Two steel plates, 19 mm wide, must be held 15 mm apart at both ends of a small motor. The same piece should serve at either end, turned round, which makes 600 a year. Measured from its centre, M2 screws enter from above and below at x = ±5.75 and reach 3.1 mm in. A 2 mm dowel at x = 0 sits 2.5 mm deep in each of those faces. A side bracket bolts to the right-hand face with an M2.5 screw at mid-height, reaching 4.2 mm in. Its 2 mm dowel, 4.6 mm higher, stands out 1.5 mm; the two ends together must not over-constrain it. The inner face holds a rubber stop pad 5 × 6 × 3 mm that must stand 1.2 mm proud and have room to bulge. The slide's travel leaves at most 5 mm for the thickness.

The job is mostly holes in a small block: 19 × 4.5 × 15 mm of 6061, milled, with its dowel holes finished in a jig, then anodised. At 4.5 mm thick, the M2.5 thread keeps 1 mm of wall on each side.

Turning the piece round for the other end brings its opposite side to the bracket, so both sides are drilled. One has a round 2.02 mm dowel hole and the other a slot 2.3 mm long. The bracket is therefore fixed at one end and free to take up length error at the other.

Those dowel holes have flat bottoms, since the M2 thread lies about 0.5 mm behind them.

The pad's pocket is 6 × 7 mm and 1.8 mm deep. That leaves 0.5 mm round the pad for bulging and sets it 1.2 mm proud.

CAD program (CadQuery, mm):

```python
"""Spacer. Centred on the origin, with the stop pad's seat toward +y. Either side takes the side bracket, so it serves at both ends of the motor."""

import math
import cadquery as cq

PITCH = {2: 0.4, 2.5: 0.45}
TAP_DRILL = {2: 1.6, 2.5: 2.05}
RUN_OUT = 1.5  # pitches between a screw's tip and the thread's end, and again to the end of the drilled hole
DOWEL_D, DOWEL_L = 2, 5  # ISO 2338
DOWEL_PRESS, DOWEL_SLIP = 1.98, 2.02  # reamed
REAM_RUN_OUT = 0.5
LEAD_IN = 0.2  # chamfer at the mouth of a dowel hole
BODY_W = 19
YOKE_T = 2.8
GAP = 15
SPACER_T = 4.5
YOKE_SCREW_X, YOKE_SCREW_L = 5.75, 4
NOTCH_DEEP = 1.9
PAD_SEAT_W, PAD_SEAT_H, PAD_SEAT_DEEP, PAD_SEAT_R = 6, 7, 1.8, 1.6
FOOT_X = 15.3
FOOT_SCREW_L = 10
FOOT_DOWEL_UP = 4.6
FOOT_SOCKET_DEEP, FOOT_SLOT_L = 1.7, 2.3
SIDES = (-1, 1)
YOKE_SCREW_IN = YOKE_SCREW_L - (YOKE_T - NOTCH_DEEP)
FOOT_SCREW_IN = FOOT_SCREW_L - (FOOT_X - BODY_W / 2)
DOWEL_IN = DOWEL_L / 2


def thread_depth(d, reach):
    return reach + RUN_OUT * PITCH[d]


def drill_depth(d, reach):
    return reach + 2 * RUN_OUT * PITCH[d]


def blind_hole(d, depth, drill, drill_deep):
    """A tapped or reamed hole below z = 0, with the rest of its drilled hole and the drill's point."""
    point = drill / 2 / math.tan(math.radians(59))
    return (
        cq.Workplane("XZ")
        .polyline([(0, 0), (0, -drill_deep - point), (drill / 2, -drill_deep), (drill / 2, -depth), (d / 2, -depth), (d / 2, 0)])
        .close()
        .revolve(360, (0, 0, 0), (0, 1, 0))
    )


def tapped_hole(d, reach):
    return blind_hole(d, thread_depth(d, reach), TAP_DRILL[d], drill_depth(d, reach))


def dowel_hole(d, reach):
    return blind_hole(d, reach, DOWEL_D - 0.2, reach + REAM_RUN_OUT)


def socket_hole(d, depth):
    """A reamed hole below z = 0 with a lead-in; its drill is flat, to spare the wall behind it."""
    pilot, bottom = (DOWEL_D - 0.2) / 2, -depth - REAM_RUN_OUT
    return (
        cq.Workplane("XZ")
        .polyline([(0, 0), (0, bottom), (pilot, bottom), (pilot, -depth), (d / 2, -depth), (d / 2, -LEAD_IN), (d / 2 + LEAD_IN, 0)])
        .close()
        .revolve(360, (0, 0, 0), (0, 1, 0))
    )


pad_seat = (
    cq.Workplane("XZ", origin=(0, SPACER_T / 2, 0))
    .rect(PAD_SEAT_W, PAD_SEAT_H)
    .extrude(PAD_SEAT_DEEP)
    .edges("|Y")
    .fillet(PAD_SEAT_R)
)
spacer = cq.Workplane("XY").box(BODY_W, SPACER_T, GAP).cut(pad_seat)

end_holes = [dowel_hole(DOWEL_PRESS, DOWEL_IN).translate((0, 0, GAP / 2))]
for s in SIDES:
    end_holes.append(tapped_hole(2, YOKE_SCREW_IN).translate((s * YOKE_SCREW_X, 0, GAP / 2)))
for hole in end_holes:
    spacer = spacer.cut(hole).cut(hole.mirror("XY"))

for s in SIDES:
    screw = tapped_hole(2.5, FOOT_SCREW_IN).rotate((0, 0, 0), (0, 1, 0), s * 90)
    socket = socket_hole(DOWEL_SLIP, FOOT_SOCKET_DEEP).rotate((0, 0, 0), (0, 1, 0), s * 90)
    spacer = spacer.cut(screw.translate((s * BODY_W / 2, 0, 0)))
    spacer = spacer.cut(socket.translate((s * BODY_W / 2, 0, FOOT_DOWEL_UP)))

foot_slot = (
    cq.Workplane("YZ", origin=(-BODY_W / 2, 0, FOOT_DOWEL_UP))
    .slot2D(FOOT_SLOT_L, DOWEL_SLIP)
    .extrude(FOOT_SOCKET_DEEP)
)
spacer = spacer.cut(foot_slot)

result = spacer
```
